Right half of the body of a 41.5 g radio-controlled airplane. Datum: under the wing's leading edge; y forward, z up, x = 0 the joint.

- Left half: two pegs, 4 mm across and 3 long, at (y 4, z −10.5) and (−142.5, −16). It carries the fin, whose foot, about 5.5 thick, crosses the joint from y −130 to −161.
- Wing: rests on a seat from z 1.7 at y 0 to −0.4 at y −61.
- Wing mount: flange 23 × 56 × 1.1, front y −2.5, underside z −4.6; decks 17.5 wide rise through the roof.
- Belly housing: plate 20 wide, y 41 to −55, outer face z −42; its battery box is 16 wide and reaches z −20. Ahead of the box stands the battery socket's cradle, up to y 40.2; behind it lies the control board, 20 × 38, y −12 to −50, underside z −36.4. Battery leads and antenna run over the box.
- Tailplane: 3 thick, underside z −13, front y −148, enters from behind.
- Steel washer: 16 × 1.6, y 40.4, z −24.
- Tail retainer: plate 6 × 17 × 1.1 in the keel, y −156.
- At most 2 g, with weight kept forward.
- Cabin windows and engine visible; air and water must get out.
- Crashes into grass; 100,000 a year.

Two grams for half a body 252 mm long means foam: polypropylene beads at 35 g/l, which also spring back after a crash. The joint is the mould's parting plane, so every pocket opens towards it, the main ones with 1.5 degrees of draft, and the core forms them all in one stroke.

Weight must stay forward, so I hollow the cabin and tail boom back to y −137. Walls go from 3.8 mm at the cabin to 3 in the boom; at the cabin pocket's lower rear corner they thin to about 2.1. Two places are thinner still: 1.6 between the boom's hollow and the rear edge of the wing's seat, and 0.2 to 0.6 under the front of the fin's foot, too little for beads to fill. In both halves the boom's full-height hollow must therefore start at y −64.5, not −62.5, and end at y −123, not −137. That adds under 0.1 g to each half and moves the airplane's balance back by about 0.3 mm. The nose stays solid around the battery box and the washer, with 8 mm of foam ahead of the steel.

The peg holes are 4.2 mm across, which leaves 0.1 all round for glue. A groove takes the edge of the mount's flange, so foam holds the wing's pull and not glue alone. The fin's foot gets a matching seat. Windows are sunk 0.7 mm and the engine stands out as relief, both free of extra parts. This half also forms one side of a 4.5 × 3 mm vent at y −68, for air and water.

CAD program (CadQuery, mm):

```python
"""Fuselage right."""

import math
import cadquery as cq

FOAM_DRAFT = 1.5
DRAFT = 1
SHUT_OFF = 3
WALL = 1.1
GLUE = 0.1  # bond line in the foam
CHORD = 61
WING_EDGE = 2.6
INCIDENCE = 2
DIHEDRAL, ROOT_BLEND = 3.5, 15
PAD_DROP = 1.7
MOUNT_Z, MOUNT_WIDE, MOUNT_Y = -4.6, 23, (-2.5, -58.5)  # flange in the foam
DECK_WIDE = 17.5
FRONT_DECK, REAR_DECK = (-4, -15.5, 0.8), (-43, -57, -1.7)  # front, back, top
FUSELAGE = [
    (50, 3, -20.5, -28, -24, 0.6, 0.6, 0),
    (49.5, 5.2, -17.3, -31.5, -24, 1.2, 1.2, 0),
    (48.5, 7.4, -15, -34.5, -23, 2.2, 2, 0),
    (46.5, 9.6, -13.2, -38.2, -21.5, 4, 4, 0),
    (44, 10.7, -12.5, -40.3, -20.5, 5.2, 5.5, 0.3),
    (39, 11.6, -12, -41.7, -19.5, 6, 7.2, 1),
    (28, 13, -11.3, -42, -18.5, 7, 7.8, 2.5),
    (17, 14.1, -10.5, -42, -17.5, 7.5, 8, 4),
    (14.5, 14.3, -10.2, -42, -17, 7, 8, 4),
    (11, 14.7, -6.5, -42, -16.5, 6, 8, 4),
    (6, 15.3, -0.5, -42, -16, 6, 8.5, 4),
    (2, 15.7, 3.5, -42, -15, 8, 8.5, 3.5),
    (-4, 16, 6, -42, -14, 11, 8.5, 2.5),
    (-20, 16.3, 6, -42, -12, 12, 8.5, 0),
    (-48, 15.2, 3, -42, -7, 12, 8.5, 0),
    (-61, 14.4, 1.8, -40.6, -3.5, 12, 8, 0),
    (-98, 12.3, -0.2, -33, -4, 10.5, 6, 0),
    (-140, 9.2, -2.4, -23.5, -5.5, 7.7, 4.5, 0),
    (-161, 7.6, -3.5, -19.5, -6.5, 6.2, 3.8, 0),
    (-202, 5.4, -5.5, -17, -8, 4.2, 2.8, 0),
]
FUSELAGE_STATIONS = (50, 49.5, 48.5, 47.2, 45.5, 43, 40, 36, 31, 26, 22, 19, 17, 15.5, 14.3, 13, 11.5, 9.5, 7, 4.5, 2, -1, -5, -11, -19, -29, -39, -48, -56, -64, -74, -87, -103, -119, -134, -147, -158, -169, -180, -191, -202)
ROOF_FULL, BELLY_FULL = 0.62, 0.8  # how square the corners are
WINDOW_DEEP, WINDOW_POST, WINDOW_POSTS = 0.7, 1.6, (-9, -26.5, -35)
SIDE_WINDOWS = [(6.5, -13.5), (-1, 0.2), (-49, -2.4), (-51.5, -10), (-30, -12.4)]
WINDSCREEN = [(9, -13.5), (17, -8.4), (17, 0.6), (1.4, 0.6)]
ENGINE_Y, ENGINE_Z, ENGINE_PITCH, ENGINE_HEAD, ENGINE_OUT = 35, -22, 4.4, (3.6, 5.5), 14.7
EXHAUST_LONG, EXHAUST_D = 14, 2.4
PEGS, PEG_D, PEG_LONG = ((4, -10.5), (-142.5, -16)), 4, 3
HOLLOW = [(-8, 3.8), (-30, 3.8), (-50, 3.3), (-62, 3.1), (-80, 3), (-100, 3), (-120, 3), (-140, 3)]  # y and wall of cabin and tail boom
HOLLOW_END = -137
CABIN_ROOM = (10.5, -55, -8.2)  # half width, back, top
WIRE_WAY = (3.6, -16.5)  # half width and top, over the battery bay
VENT_Y, VENT, VENT_RUN, VENT_DEEP = -68, (4.5, 3), 30, 1  # air outlet and drain in the belly, and the groove that runs out behind it
WEIGHT_D = 16
WEIGHT_THICK = 1.6
WEIGHT_Z = -24
FIN = [(-11, -127, -203, 5.2), (-4, -129, -203, 5.3), (-2, -132, -202.8, 5.6), (1, -140, -202.4, 6), (5, -145, -201.8, 5.4), (20, -155.5, -198.6, 4.3),
       (30, -163, -195.3, 4), (35, -168, -192.3, 3.8), (38, -173, -188.6, 3.4), (39.2, -176.8, -185.4, 2.5), (39.7, -179.6, -182.6, 1)]
FIN_STATIONS = (-11, -7, -4, -2, -0.5, 1, 3, 5.5, 9, 14, 20, 26, 31, 34.5, 36.8, 38.2, 39, 39.45, 39.7)
FIN_FULL = (2.6, 3)
TAIL_Y = -178
TAIL_FRONT = 30
TAIL_Z = -13
TAIL_THICK = 3
TAIL_TILT = 0  # the trim: at 2 degrees less than the wing it glides well short of the stall
TAIL_STEP = -161
TAPE = (4, 36, 0.2)
TAPE_RAMP = 3  # the tape's bed and the fin's foot rise aft, so they meet only as the tail goes home
RETAINER_Y, RETAINER, RETAINER_TILT = -156, (6, 17), 9
RETAINER_WEB = (10, 2.5)
PAWL_WIDE = 5
PAWL_GRIP = 0.8
PACK_Y, PACK_WIDE, PACK_LONG, PACK_HIGH, PACK_SLIDE = 35, 10.9, 36, 19.6, 5.5  # it lies well forward, to balance the airplane
PACK_STEP = (3.5, 9.5)
LUG_OUT = 1
PLUG_COLLAR = 0.8
PACK_SOCKET = (4.8, 6, 6.4)
BELLY_Z = -42
BELLY_PLATE = [(8.6, 41), (10, 5), (10, -55)]
BAY_HALF, BAY_HIGH = PACK_WIDE / 2 + LUG_OUT + 0.4, PACK_HIGH + 1
RAIL_X = 8.7
ANTENNA_AT = (-5.5, 38.5)
BOARD_Z = 5.6
WIRE_D = 1


def tan(degrees):
    return math.tan(math.radians(degrees))


def between(rows, at):
    """The row at a station, on curves through the given rows that never overshoot them."""
    rows = sorted(rows)
    rates = [[(v - u) / (b[0] - a[0]) for u, v in zip(a, b)] for a, b in zip(rows, rows[1:])]
    slopes = [rates[0], *([2 * p * q / (p + q) if p * q > 0 else 0 for p, q in zip(a, b)] for a, b in zip(rates, rates[1:])), rates[-1]]
    k = max([0] + [i for i in range(len(rows) - 1) if rows[i][0] <= at])
    h = rows[k + 1][0] - rows[k][0]
    t = (at - rows[k][0]) / h
    return [(1 + 2 * t) * (1 - t) ** 2 * a + t * (1 - t) ** 2 * h * p + t * t * (3 - 2 * t) * b + t * t * (t - 1) * h * q for a, b, p, q in zip(rows[k], rows[k + 1], slopes[k], slopes[k + 1])]


def curve(points):
    """A closed spline with evenly numbered points, so that the sections of a loft match."""
    return cq.Edge.makeSpline([cq.Vector(*p) for p in points], periodic=True, parameters=list(range(len(points) + 1)))


def loft(wires):
    return cq.Workplane(obj=cq.Solid.makeLoft(wires))


def level(z):
    return cq.Workplane("XY", origin=(0, 0, z))


def side(x):
    return cq.Workplane("YZ", origin=(x, 0, 0))


def oblong(x, length, y0, y1, z0, z1, radius=0, taper=0):
    """A block that runs from x along the X axis, with round corners; it narrows by the taper."""
    ends = []
    for at, inset in ((x, 0), (x + length, abs(length) * tan(taper))):
        u0, u1, v0, v1 = y0 + inset, y1 - inset, z0 + inset, z1 - inset
        wire = cq.Wire.makePolygon([cq.Vector(at, u, v) for u, v in ((u0, v0), (u1, v0), (u1, v1), (u0, v1))], close=True)
        ends.append(wire.fillet2D(radius - inset, wire.Vertices()) if radius else wire)
    return loft(ends)


def oval(count, front, back):
    """Points round a unit superellipse, fuller as the powers rise."""
    turns = [2 * math.pi * (k + 0.5) / count for k in range(count)]
    reach = lambda t, n: (abs(math.cos(t)) ** n + abs(math.sin(t)) ** n) ** (-1 / n)
    return [(math.cos(t) * (r := reach(t, front if math.sin(t) > 0 else back)), math.sin(t) * r) for t in turns]


def rise(x):
    return tan(DIHEDRAL) * (math.hypot(x, ROOT_BLEND) - ROOT_BLEND)


def chord_z(x, y):
    return rise(x) + WING_EDGE / 2 + (y + CHORD) * tan(INCIDENCE)


def seat_z(y):
    return chord_z(0, y) - PAD_DROP


def fuselage_section(y, inset=0, wall=0):
    """The right half's outline at y, carried 1 mm past the centre plane; deck and belly fall away by the draft. inset gives the windows' floor, wall the inside."""
    _, half, top, bottom, mid, deck, belly, bow = between(FUSELAGE, y)
    half, top, bottom, fall = half - inset - wall, top - inset * 1.4 - wall, bottom + inset + wall, tan(FOAM_DRAFT)
    deck, belly, mid = deck - 0.8 * wall, belly - 0.6 * wall, mid - 0.7 * wall
    at = lambda x, z: cq.Vector(x, y - bow * (max(x, 0) / half) ** 2, z)
    edges = []
    for z, flat, full, way in ((top, deck, ROOF_FULL, 1), (bottom, belly, BELLY_FULL, -1)):
        skin = lambda x: z - way * fall * x
        lead = flat + full * (half - flat)
        turn = at(flat, skin(flat))
        pull = cq.Vector(lead, turn.y - 2 * bow * flat / half ** 2 * (lead - flat), skin(lead))
        edges += [cq.Edge.makeBezier([at(-1, skin(-1)), cq.Vector(flat / 2, y, skin(flat / 2)), turn]),
                  cq.Edge.makeBezier([turn, pull, at(half, mid + full * (skin(half) - mid)), at(half, mid)])]
    return cq.Wire.assembleEdges([*edges, cq.Edge.makeLine(at(-1, top + fall), at(-1, bottom - fall))])


def tail_rise(y):
    return (y - TAIL_Y) * tan(TAIL_TILT)


def tail_slot(wide, *corners):
    """The tailplane's slot; corners carry its side profile up from its ceiling."""
    front, ceiling = TAIL_Y + TAIL_FRONT + GLUE, TAIL_Z + TAIL_THICK
    slot = [(-210, TAIL_Z), (front, TAIL_Z), (front, ceiling), *[(y, ceiling + up) for y, up in corners]]
    return side(-6).polyline([(y, z + tail_rise(y)) for y, z in slot]).close().extrude(wide)


def fin_section(z):
    _, front, back, thick = between(FIN, z)
    return cq.Wire.assembleEdges([curve([(u * thick / 2, (front + back) / 2 + v * (front - back) / 2, z) for u, v in oval(32, *FIN_FULL)])])


def fin():
    return (
        loft([fin_section(z) for z in FIN_STATIONS])
        .cut(tail_slot(12, (TAIL_STEP, 0), (TAIL_STEP, TAPE[2]), (-210, TAPE[2] + (TAIL_STEP + 210) * tan(TAPE_RAMP))))
        .cut(oblong(-6, 12, HOLLOW_END - 2, -120, -15, -4.6))  # its root keeps out of the hollow boom
    )


def fuselage_skin():
    """The solid right half, with windows, dummy engine, wing seat and tail slot."""
    glazing = side(8).polyline(SIDE_WINDOWS).close().extrude(10).edges("|X").fillet(0.6)
    for y in WINDOW_POSTS:
        glazing = glazing.cut(oblong(8, 10, y - WINDOW_POST / 2, y + WINDOW_POST / 2, -20, 5))
    glazing = (
        glazing
        .union(side(-2).polyline(WINDSCREEN).close().extrude(20))
        .cut(loft([fuselage_section(y, WINDOW_DEEP) for y in FUSELAGE_STATIONS]))
    )
    wing = [(12, seat_z(12)), (-CHORD - 0.3, seat_z(-CHORD - 0.3)), (-CHORD - 0.3, 12), (12, 12)]
    skin = (
        loft([fuselage_section(y) for y in FUSELAGE_STATIONS])
        .cut(glazing)
        .cut(side(-2).polyline(wing).close().extrude(20))
        .cut(tail_slot(16, (TAIL_STEP, 0), (TAIL_STEP, 15), (-210, 15)))
    )
    # Dummy engine: a block, two cylinder heads and an exhaust pipe
    long, high = ENGINE_HEAD
    skin = skin.union(oblong(10, ENGINE_OUT - 11.3, ENGINE_Y - ENGINE_PITCH - 0.4, ENGINE_Y + ENGINE_PITCH + 0.4, ENGINE_Z - high / 2 - 1, ENGINE_Z + high / 2 + 1, 1.5, taper=5))
    for y in (ENGINE_Y - ENGINE_PITCH / 2, ENGINE_Y + ENGINE_PITCH / 2):
        skin = skin.union(oblong(ENGINE_OUT - 1.5, 1.5, y - long / 2, y + long / 2, ENGINE_Z - high / 2, ENGINE_Z + high / 2, 1, taper=8))
    skin = skin.union(oblong(10, ENGINE_OUT - 11.5, ENGINE_Y + 2 - EXHAUST_LONG, ENGINE_Y + 2, ENGINE_Z - high / 2 - 0.4 - EXHAUST_D, ENGINE_Z - high / 2 - 0.4, 1, taper=5))
    return skin.cut(side(0).rect(600, 200).extrude(-10))


BAY_FRONT, BAY_BACK = PACK_Y + 0.7, PACK_Y - PACK_LONG - PACK_SLIDE - 0.4
SOCKET_MOUTH = PACK_Y - PACK_STEP[0] + PLUG_COLLAR + 0.4
CRADLE_FRONT = SOCKET_MOUTH + PACK_SOCKET[1] + 0.05 + WALL
WEIGHT_Y = CRADLE_FRONT + 0.5  # its rear face
GEAR_SLOT = WIRE_D + 0.35
GEAR_Y = BAY_BACK - WALL - GEAR_SLOT / 2
GEAR_BACK = GEAR_Y - GEAR_SLOT / 2 - WALL
RETAINER_Z = between(FUSELAGE, RETAINER_Y)[3] - 0.3
RETAINER_PLACE = cq.Location((0, RETAINER_Y, RETAINER_Z), (1, 0, 0), -RETAINER_TILT)
PAWL_HIGH = (TAIL_Z + tail_rise(RETAINER_Y) + PAWL_GRIP - RETAINER_Z) / math.cos(math.radians(RETAINER_TILT))


def belly_plan(z, room=0):
    """Its ends bow out, as draft for the recess in the foam."""
    right = [(x + room, y + math.copysign(room, y)) for x, y in BELLY_PLATE]
    front, back = ((0, y + math.copysign(x * tan(SHUT_OFF), y)) for x, y in (right[0], right[-1]))
    points = [front, *right, back, *[(-x, y) for x, y in right[::-1]]]
    plan = cq.Wire.makePolygon([cq.Vector(x, y, z) for x, y in points], close=True)
    plan = plan.fillet2D(2.5, [corner for corner in plan.Vertices() if abs(corner.Center().x) > 1])
    return level(z).newObject([plan]).toPending()


def fuselage_rooms():
    """What the core forms in the right half: each pocket opens toward the split."""
    deck, board = BELLY_Z + WALL + GLUE / 2, BELLY_Z + BOARD_Z
    pockets = [  # depth, front, back, bottom, top
        (BAY_HALF + WALL + GLUE, BAY_FRONT + WALL + GLUE, GEAR_BACK - 1, BELLY_Z, BELLY_Z + BAY_HIGH + WALL + GLUE),  # battery bay
        (abs(ANTENNA_AT[0]) + 1.1, CRADLE_FRONT + 0.6, PACK_Y - 4, BELLY_Z - 0.2, WIRE_WAY[1] - 0.6),  # its socket, and the antenna's way down
        (WIRE_WAY[0], CRADLE_FRONT - 0.5, GEAR_BACK - 3, BELLY_Z + BAY_HIGH - 1, WIRE_WAY[1]),  # battery leads and antenna
        (RAIL_X + 0.5, BAY_BACK + 0.5, BELLY_PLATE[-1][1] + 1, BELLY_Z - 0.4, board + 2),  # the board's rails
        (CABIN_ROOM[0], GEAR_BACK - 0.4, CABIN_ROOM[1], board - 0.5, CABIN_ROOM[2]),  # cabin
    ]
    keel = lambda y, up: (y, between(FUSELAGE, y)[3] + up)
    lip, end = VENT_Y - VENT[1], VENT_Y - VENT_RUN
    groove = [keel(lip, VENT_DEEP), keel((lip + end) / 2, VENT_DEEP * 0.6), keel(end, 0.2)]

    # Roof opening, groove for the mount's flange, recess for the belly plate, hollow cabin and tail boom
    rooms = oblong(DECK_WIDE / 2 + 0.2, -DECK_WIDE / 2 - 1, REAR_DECK[1] - GLUE, FRONT_DECK[0] + GLUE, CABIN_ROOM[2] - 0.8, 8, 0.5, taper=-SHUT_OFF)
    for depth, front, back, bottom, top in pockets:
        rooms = rooms.union(oblong(depth, -depth - 1, back, front, bottom, top, 0.5, taper=-FOAM_DRAFT))
    rooms = rooms.union(oblong(MOUNT_WIDE / 2 + GLUE, -MOUNT_WIDE / 2 - 1, MOUNT_Y[1] - GLUE, MOUNT_Y[0] + GLUE, MOUNT_Z - GLUE / 2, MOUNT_Z + WALL + GLUE / 2, taper=-DRAFT))
    rooms = rooms.union(belly_plan(deck, GLUE).extrude(-4))
    # The keel keeps its thickness over the vent's groove
    bridge = [keel(VENT_Y, 0), keel(VENT_Y, 2.5), *[(y, z + HOLLOW[-1][1] + 0.2) for y, z in groove], keel(end - 10, 2.5), keel(end - 10, 0)]
    hollow = (
        loft([fuselage_section(y, wall=wall) for y, wall in HOLLOW])
        .intersect(oblong(15, -17, HOLLOW_END, GEAR_BACK - 1.2, -50, 10, taper=-FOAM_DRAFT))
        .cut(oblong(-2, 17, -CHORD - 1.5, 0, CABIN_ROOM[2] - 0.4, 12, 1, taper=-FOAM_DRAFT))
        .cut(side(-2).polyline(bridge).close().extrude(17))
    )
    rooms = rooms.union(hollow)

    seat = (
        level(WALL + GLUE / 2).rect(RETAINER[0] + 2 * GLUE, RETAINER[1] + 2 * GLUE).extrude(-4).edges("|Z").fillet(0.8)
        .union(level(WALL).rect(WALL + 2 * GLUE, RETAINER_WEB[0] + 2 * GLUE).extrude(RETAINER_WEB[1] + GLUE))
        .union(level(WALL).rect(PAWL_WIDE + 2 * GLUE, WALL + 2 * GLUE).extrude(PAWL_HIGH - WALL))
    )
    rooms = rooms.union(cq.Workplane(obj=seat.val().moved(RETAINER_PLACE)))

    # Round slot for the nose weight, ahead of the socket's cradle
    r = WEIGHT_D / 2 + GLUE
    forward = cq.Plane(origin=(0, WEIGHT_Y, WEIGHT_Z), xDir=(-1, 0, 0), normal=(0, 1, 0))
    slot = (
        oblong(r + 0.5, -r - 1.5, WEIGHT_Y, WEIGHT_Y + WEIGHT_THICK, WEIGHT_Z - r - 1, WEIGHT_Z + r + 1, taper=-FOAM_DRAFT)
        .intersect(cq.Workplane(forward).circle(r).extrude(2 * WEIGHT_THICK, both=True))
    )
    rooms = rooms.union(slot)

    # Vent through the belly, with its groove
    vent = [keel(VENT_Y, -1), keel(VENT_Y, 5), keel(lip, 5), *groove, keel(end, -1)]
    return rooms.union(side(VENT[0] / 2).polyline(vent).close().extrude(-VENT[0] / 2 - 1))


def pegs(room):
    """Two pegs stand on the left half and find their holes in the right."""
    return side(0).pushPoints(PEGS).circle(PEG_D / 2 + room).extrude(PEG_LONG + 3 * room, taper=5)


result = fuselage_skin().cut(fin()).cut(fuselage_rooms()).cut(pegs(GLUE))
```
